Relay wires with M5 ring lugs connect to a resin-cast transformer through this part, four to a unit and 24,000 a year. Its top is the datum. The lug lies on it under an M5 × 10 screw with washers totalling 2.2 mm, and the screw must also tighten with no lug fitted. The resin's surface is about 5 mm below the top, and the coil begins 22 mm below it. From underneath, a 0.8 mm copper wire is soldered on before the resin is poured.

A wire may be tugged sideways with 150 N at the lug, and the screw's tightening torque must not turn the part in the resin. Earthed steel comes within 8.5 mm of its axis, and the gap has to withstand 2 kV. The air may be damp.

This part has to conduct, take solder and hold a thread, so it is turned from free-cutting brass and nickel plated against tarnish.

With no lug the screw enters 7.8 mm. The M5 thread is tapped 10.5 mm deep in a 12 mm hole, so the screw never reaches the floor. The hole is blind, which keeps resin out from below.

A diameter of 8 mm leaves 4.5 mm to the earthed steel. A 150 N tug about 5.5 mm above the resin puts 825 N·mm on a tapped section of 43 mm³, or 19 MPa.

The post is 19 mm long, which leaves about 14 mm in the resin and stays clear of the coil. A groove 2 mm wide and 0.5 mm deep near the lower end stops it from pulling out. The knurl that stops it turning is drawn as its outside diameter. A 1 mm hole, 3 mm deep, in the lower end takes the wire.

The part in CadQuery (millimetres):

```python
"""Terminal post."""

from math import radians, tan
import cadquery as cq

POST_D = 8
POST_L, POST_THREAD, POST_TAPPED, POST_DRILLED = 19, 5, 10.5, 12
SOLDER_D, SOLDER_DEPTH = 1, 3
GROOVE_W, GROOVE_DEPTH, GROOVE_AT, CHAMFER = 2, 0.5, 2, 0.3  # anchors the post in the resin
TAP_DRILL, DRILL_POINT = {4: 3.3, 5: 4.2}, 118


def stud(d, length):
    """The outside of the post, from z = 0 downward; the resin grips its knurl and groove."""
    blank = cq.Workplane("XY").circle(d / 2).extrude(-length).faces("<Z").edges().chamfer(CHAMFER)
    groove = (
        cq.Workplane("XY", origin=(0, 0, GROOVE_AT - length))
        .circle(d / 2)
        .circle(d / 2 - GROOVE_DEPTH)
        .extrude(GROOVE_W)
    )
    return blank.cut(groove)


def blind_hole(d, depth, thread=0, tapped=0):
    """A drilled hole from z = 0 downward, with its point and thread."""
    hole = (
        cq.Workplane("XZ")
        .polyline([(0, 0), (0, -depth - d / 2 / tan(radians(DRILL_POINT / 2))), (d / 2, -depth), (d / 2, 0)])
        .close()
        .revolve(360, (0, 0, 0), (0, 1, 0))
    )
    if thread:
        hole = hole.union(cq.Workplane("XY").circle(thread / 2).extrude(-tapped))
    return hole


solder_hole = blind_hole(SOLDER_D, SOLDER_DEPTH).rotate((0, 0, 0), (1, 0, 0), 180).translate((0, 0, -POST_L))

result = (
    stud(POST_D, POST_L)
    .cut(blind_hole(TAP_DRILL[POST_THREAD], POST_DRILLED, POST_THREAD, POST_TAPPED))
    .cut(solder_hole)
)
```
